Folding propeller blades swing between a hub and a top plate. Design the spacer that keeps those two apart and serves as the blade's pivot; the same piece, used as a plain post, also ties hub and plate nearer the middle.

- An M5 bolt passes through it into the hub; the plate's hole is 5.4 mm.
- On the pivot sit, from the hub up: a pair of disc springs (bore 8.2, 1.8 mm high when free, wanted at 1.4 mm), a washer (bore 8.4, 1.6 thick), the blade root (bore 8.1, 12.4 thick) and a second such washer.
- Each blade pulls outward with 2.4 kN at 4,500 rpm.
- The blade swings open at every start and must keep a steady friction.
- Water and spray chemicals.
- 72,000 a year: four on each of six rotors, 3,000 machines.

The stack sets the length: 1.4 + 1.6 + 12.4 + 1.6 = 17 mm. The bolt clamps plate, bush and hub solid, so the springs, not the bolt torque, decide the blade's friction.

The outside is 7.9 mm, which runs freely in the 8.1 mm root, and the 5.2 mm bore fits the M5 bolt closely. Taken as a simply supported beam, the bush sees about 6.5 N m; with a section modulus of 39 mm³ that is 165 MPa. The bolt, tightened to 4 N m, presses on it with about 4 kN; on 27.8 mm² that adds 144 MPa, so the compressed side bears about 309 MPa. Stainless 303 resists the spray and cuts freely, but annealed it yields at about 240 MPa, which is too little: the bar must be ordered cold-drawn, with a yield of at least 400 MPa.

It is turned, drilled and parted off from bar in one chucking. A 0.3 mm chamfer on one outer edge leads it into washers and blade. There is nothing else on it, so the same piece works as pivot and as post.

The part in build123d (millimetres):

```python
"""Pivot bush."""

from build123d import *

Z = (0, 0, 1)
ORIGIN = (0, 0, 0)
BUSH_D = 7.9
BUSH_BORE = 5.2
BUSH_L = 17


def box_outline(u0, u1, v0, v1):
    return [(u0, v0), (u1, v0), (u1, v1), (u0, v1)]


def sketch(outline, plane=Plane.XY, r=0):
    with BuildSketch(plane) as drawn:
        Polygon(*outline, align=None)
        if r:
            fillet(drawn.vertices(), r)
    return drawn.sketch


def turned(profile, at=ORIGIN, way=Z, mode=Mode.ADD):
    """Revolves a profile of (radius, height) about a line."""
    side = Plane(at, z_dir=way).x_dir
    return revolve(sketch(profile, Plane(at, side, side.cross(Vector(way)))), Axis(at, way), mode=mode)


def ring(inside, outside, start, end, at=ORIGIN, way=Z, mode=Mode.ADD):
    turned(box_outline(inside / 2, outside / 2, start, end), at, way, mode)


with BuildPart() as bush:
    ring(BUSH_BORE, BUSH_D, 0, BUSH_L)
    chamfer(bush.edges().group_by(Axis.Z)[-1].sort_by(SortBy.LENGTH)[-1], 0.3)

result = bush.part
```
